Three holes are pierced at once in 1 mm mild steel strip, and this piece is the die under the punches. It presses into a seat 25 x 102 mm, 42 mm deep, with 1 mm corner radii, and its top is level with the strip's underside. It rests on a hardened plate with a 17 mm slug hole under each punch.

From the seat's centre, a 12.97 mm punch comes down at 0 and 9.97 mm punches at 40 mm to front and rear. They enter by 1 mm. Cutting clearance is to be 7.5% of strip thickness a side. At 300 MPa shear strength the force is pi x (13 + 10 + 10) x 1 x 300 = 31 kN a stroke.

The edges should last 80,000 strokes between regrinds. The customer knocks the piece out, grinds up to 0.2 mm off the top and shims it back to height. We build 12 a year.

All three edges sit in one block, so the hole spacing can't change when the customer takes it out for grinding. D2 at about 60 HRC keeps the edges sharp. The block is milled, hardened and ground all over, and the holes are jig-ground last, to 13.12 and 10.12 mm. That gives the 0.075 mm a side.

The holes keep this size for only 6 mm. A slug sticks there until the next ones push it down, and then drops into wider holes, 15 and 12 mm. The land is also the stock for regrinding: ten grinds of 0.2 mm still leave 4 mm.

The seat leaves about 6 mm of wall at the thinnest, 5 mm in the wider part. The outside is 0.015 mm over the seat, for a press fit that can still be knocked out. Corners chamfered by 1.5 mm clear the seat's radii, and a 0.5 mm chamfer round the bottom leads the block in.

The model, in build123d:

```python
"""Piercing insert. The seat's centre is at x = 115, y = 0; z = 0 is the underside, and +y is the rear."""

from build123d import *

def pairs(*spots):
    """Each spot, and its twin across the strip's centre line."""
    return [(x, side * y) for x, y in spots for side in (-1, 1)]


def around(centres, spots):
    return [(cx + x, cy + y) for cx, cy in centres for x, y in spots]


def rect(x0, x1, y0, y1):
    return [(x0, y0), (x1, y0), (x1, y1), (x0, y1)]


def twin(points):
    return [(x, -y) for x, y in reversed(points)]


def both_sides(points):
    return [points, twin(points)]


def boxed(points, margin):
    """The rectangle that clears an outline by a margin."""
    xs, ys = zip(*points)
    return rect(min(xs) - margin, max(xs) + margin, min(ys) - margin, max(ys) + margin)


PRESS = 0.015
PITCH = 50
GAP = 12
CARRIER = 20
BLANK = 100
X_PIERCE = 115
X_NOTCH, X_TRIM, X_PREBEND, X_BEND, X_PART = (X_PIERCE - n * PITCH for n in (1.5, 2.5, 4, 5, 5.5))
CENTRE_D, LEG_D, LEG_Y = 13, 10, 40  # the bracket's holes; the centre one takes the pilots
CUT_GAP = 0.06
LAND = 6
PUNCH_R = 1
CENTRE_HOLE, LEG_HOLES = [(X_PIERCE, 0)], pairs((X_PIERCE, LEG_Y))
PIERCED = [(CENTRE_D, CENTRE_HOLE), (LEG_D, LEG_HOLES)]
NOTCH_W, NOTCH_END, OVERLAP = GAP + 1, 36, 2  # a closed slot, wider than the later cuts, so that they cross its edges
NOTCH = rect(X_NOTCH - NOTCH_W / 2, X_NOTCH + NOTCH_W / 2, CARRIER / 2, NOTCH_END)
LEG_CORNER = 6
TRIM_END = -40
TRIM_BACK = 64
TRIM = around([(X_TRIM, 0)], [
    (TRIM_END, BLANK / 2), (-GAP / 2 - LEG_CORNER, BLANK / 2), (-GAP / 2, BLANK / 2 - LEG_CORNER), (-GAP / 2, NOTCH_END - OVERLAP),
    (GAP / 2, NOTCH_END - OVERLAP), (GAP / 2, BLANK / 2 - LEG_CORNER), (GAP / 2 + LEG_CORNER + OVERLAP, BLANK / 2 + OVERLAP),
    (GAP / 2 + LEG_CORNER + OVERLAP, TRIM_BACK), (TRIM_END, TRIM_BACK)])
TRIM_WAY = [(x, min(y, TRIM_BACK - CUT_GAP)) for x, y in TRIM]  # the punch's heel enters first, and slides on the back wall
PARTING = rect(X_PART - GAP / 2, X_PART + GAP / 2, -CARRIER / 2 - OVERLAP, CARRIER / 2 + OVERLAP)
PARTING_WAY = [(x, y + PUNCH_R * y / abs(y)) for x, y in PARTING]
DIE_RELIEF = 1
PLATE_EDGE = 1
DIE_BACKING_T = 18
DIE_T = 42
FACE_H = DIE_BACKING_T + DIE_T
INSERT_WALL, INSERT_CORNER = 6, 1.5
PIERCING_SPAN = rect(X_PIERCE - CENTRE_D / 2, X_PIERCE + CENTRE_D / 2, -LEG_Y - LEG_D / 2, LEG_Y + LEG_D / 2)
INSERTS = {name: dict(frame=boxed(span, INSERT_WALL), height=height, shapes=shapes, rounds=rounds) for name, span, height, shapes, rounds in (
    ("Piercing", PIERCING_SPAN, DIE_T, [], PIERCED), ("Notching", NOTCH + twin(NOTCH), DIE_T, both_sides(NOTCH), []),
    ("Front trim", twin(TRIM), DIE_T, [twin(TRIM_WAY)], []), ("Rear trim", TRIM, DIE_T, [TRIM_WAY], []),
    ("Parting", PARTING_WAY, FACE_H, [PARTING_WAY], []))}


def outline(points, radius=0, grow=0):
    """A polygon, grown or shrunk all round, with rounded corners."""
    with BuildSketch() as sketch:
        Polygon(*points, align=None)
        if grow:
            offset(amount=grow, kind=Kind.INTERSECTION)
        if radius:
            fillet(sketch.vertices(), radius + grow)
    return sketch.sketch


def holes(spots, d, z, depth):
    """Upright holes from level z: upward, or downward if the depth is negative."""
    with Locations(*[(x, y, z + depth / 2) for x, y in spots]):
        Cylinder(d / 2, abs(depth), mode=Mode.SUBTRACT)


def windows(shapes, height, radius=PUNCH_R, grow=0, z=0):
    for points in shapes:
        extrude(Pos(Z=z) * outline(points, radius, grow), height, dir=(0, 0, 1), mode=Mode.SUBTRACT)


def insert_plan(frame, stock=0):
    with BuildSketch() as sketch:
        add(outline(boxed(frame, PRESS / 2 + stock)))
        chamfer(sketch.vertices(), INSERT_CORNER + 2 * stock)
    return sketch.sketch


def insert(frame, height, shapes, rounds):
    with BuildPart() as part:
        extrude(insert_plan(frame), height)
        chamfer(part.edges().group_by(Axis.Z)[0], PLATE_EDGE / 2)  # leads it into its seat
        for grow, depth in ((CUT_GAP, height), (DIE_RELIEF, height - LAND)):
            windows(shapes, depth, grow=grow)
            for d, spots in rounds:
                holes(spots, d + 2 * grow, 0, depth)
    return part.part


result = insert(**INSERTS['Piercing'])
```
